Design the left door of a TV cabinet. It carries a relief of overlapping circles and rectangles, with steps of at least 2.5 mm, and has no handle.

The opening is 404 mm high. From the side board to the far face of the divider it is 539 mm wide, and the door covers the divider's front edge, 28 mm behind the case front. The door may not stand proud of the case. A push catch needs 3 mm of travel; allow as much again for warp.

Measure from mid-height:
- Hinges on the left edge at ±144: 35 mm cups, 12.8 mm deep, 5 mm in from the edge. Their 3.5 x 16 screws are 48 mm apart, 6 mm beyond the cup's centre, through 2 mm flanges.
- Strike disc: one 3 mm screw at +96, 32 mm from the free edge.
- Two stiffening battens at ±144, each with 2.9 mm screws at the door's middle and 180 mm either side, 12.5 mm into the door. The outer screws slide in the battens' slots, 3 mm each way.

A hanging child loads the upper hinge with 400 N. Heated rooms; 800 a year.

Travel and warp take 6 of the 28 mm, which leaves a 22 mm door. It is edge-glued solid oak, because carving would cut through a veneer.

Its grain stands upright. The 400 mm height then hardly moves and keeps its 2 mm gaps. The 536 mm width moves about 8 mm a year, toward the free edge, where nothing stops it.

The router cuts three levels, at 16, 19 and 22 mm, with 45-degree bevels and 5 mm radii in the ground's inside corners. A half circle of 200 mm radius sits on the hinge edge, one of 160 mm on the free edge, and two rectangles meet between them. One overlap rises a step and another drops to the ground.

The large half circle also covers both hinges, so the 13 mm cup bores keep 6 mm of wood over them. The finer pilots are 13 deep and leave 3 mm even under the ground. Only 5 mm of wood lies outside each cup, so the 400 N load must be tested.

The part in CadQuery (millimetres):

```python
"""Left door, lying on its back: x from the hinge edge, y up the door from mid-height, z from the back to the relief."""

import math

import cadquery as cq

LENGTH = 1600
TUBE, LEG_PLAY = 20, 3                      # a steel leg at each end of the case, and the gap beside it
CASE_W, CASE_H, BOARD = LENGTH - 2 * (TUBE + LEG_PLAY), 440, 18
INNER_W, INNER_H = CASE_W - 2 * BOARD, CASE_H - 2 * BOARD
BAY = 440                                   # the open bay
EASE = 1                                    # round the door's front and back
DOOR_T, SIDE_GAP, END_GAP = 22, 3, 2
DOOR_W, DOOR_H = (INNER_W - BAY) / 2 - SIDE_GAP, INNER_H - 2 * END_GAP
BATTEN_Z = 144
BATTEN_PITCH = 180
STEP, BEVEL, RUN_OUT = 3, 45, 25            # every step is bevelled
RELIEF_R = 5                                # inside corners keep a radius
CROSS_X, CROSS_Y = 284, 4                   # where the left door's two blocks meet
LEFT_DISCS = (0, 0, 200), (DOOR_W, 0, 160)
LEFT_BLOCKS = (112, -161, CROSS_X, CROSS_Y), (CROSS_X, CROSS_Y, 503, DOOR_H)
CUP_D, CUP_DEEP, CUP_EDGE, CUP_PITCH, CUP_OFFSET = 35, 13, 5, 48, 6
HINGE_Z = 144
PILOT_D = 2.5
PILOT_DEEP = 14.5
CATCH_Z = 96
CATCH_OFF = 14
FINE_PILOT_D = 2
FINE_PILOT_DEEP = 13
BOTH = (-1, 1)
BATTEN_SCREWS_X = -BATTEN_PITCH, 0, BATTEN_PITCH


def disc(x, y, radius):
    return cq.Face.makeFromWires(cq.Wire.makeCircle(radius, cq.Vector(x, y, 0), cq.Vector(0, 0, 1)))


def block(left, bottom, right, top):
    corners = (left, bottom), (right, bottom), (right, top), (left, top)
    return cq.Face.makeFromWires(cq.Wire.makePolygon([cq.Vector(x, y, 0) for x, y in corners], close=True))


def field():
    return block(-RUN_OUT, -DOOR_H / 2 - RUN_OUT, DOOR_W + RUN_OUT, DOOR_H / 2 + RUN_OUT)


def rounded(patches):
    return [patch.outerWire().offset2D(-RELIEF_R)[0].offset2D(RELIEF_R)[0] for patch in patches]


def floor_of(hollow, margin=0):
    return hollow.offset2D(-STEP - margin, "intersection")[0]


def inside_ease():
    return block(EASE, EASE - DOOR_H / 2, DOOR_W - EASE, DOOR_H / 2 - EASE)


def brinks(hollows):
    """Where the ground runs out over the door's edge, which is eased there too, to just short of the steps."""
    inside = inside_ease()
    outside = []
    for hollow in hollows:
        outside += cq.Face.makeFromWires(floor_of(hollow, EASE / 2)).cut(inside).Faces()
    return rounded(outside)


def relief(figures, raised, sunk):
    """Outlines on the middle level, that of the figures. Where two overlap, they rise a step or sink to the ground."""
    ground = field().cut(*figures).Faces() + sunk.Faces()
    return [overlap.Faces()[0].outerWire() for overlap in raised], rounded(ground)


def left_relief():
    large, small = (disc(*d) for d in LEFT_DISCS)
    lower, upper = (block(*b) for b in LEFT_BLOCKS)
    return relief([large, small, lower, upper], [large.intersect(lower).clean()], small.intersect(upper).clean())


def door_holes(hand):
    """Cups, their screws, and the finer screws of strike and battens; hand is 1 for the left door and -1 for the right."""
    cup_x = DOOR_W / 2 - hand * (DOOR_W / 2 - CUP_EDGE - CUP_D / 2)
    cups = [(cup_x, s * HINGE_Z) for s in BOTH]
    pilots = [(x + hand * CUP_OFFSET, y + s * CUP_PITCH / 2) for x, y in cups for s in BOTH]
    battens = [(DOOR_W / 2 + x, s * BATTEN_Z) for s in BOTH for x in BATTEN_SCREWS_X]
    return cups, pilots, [*battens, (DOOR_W / 2 + hand * (DOOR_W / 2 - BOARD - CATCH_OFF), CATCH_Z)]


def bevelled(outline, level, rise):
    """A step up from the level, or down where rise is negative, that narrows away from its outline."""
    end = outline.offset2D(-abs(rise) * math.tan(math.radians(BEVEL)), "intersection")[0]
    return cq.Solid.makeLoft(
        [outline.translate(cq.Vector(0, 0, level)), end.translate(cq.Vector(0, 0, level + rise))], True
    )


def door(peaks, hollows, hand):
    """Oak with upright grain, held along one edge only, so that it is free to swell."""
    sinkings = (hollows, DOOR_T - STEP, STEP), (brinks(hollows), DOOR_T - 2 * STEP, 2 * EASE)
    leaf = (
        cq.Workplane("XY")
        .box(DOOR_W, DOOR_H, DOOR_T - STEP, centered=(False, True, False))
        .edges("not |Z")
        .chamfer(EASE)
    )
    for peak in peaks:
        leaf = leaf.union(cq.Workplane(obj=bevelled(peak, DOOR_T - STEP, STEP)))
    for patches, level, deep in sinkings:
        for patch in patches:
            leaf = leaf.cut(cq.Workplane(obj=bevelled(patch, level, -deep)))
    for points, d, deep in zip(door_holes(hand), (CUP_D, PILOT_D, FINE_PILOT_D), (CUP_DEEP, PILOT_DEEP, FINE_PILOT_DEEP)):
        leaf = leaf.cut(cq.Workplane("XY").pushPoints(points).circle(d / 2).extrude(deep))
    return leaf


result = door(*left_relief(), 1)
```
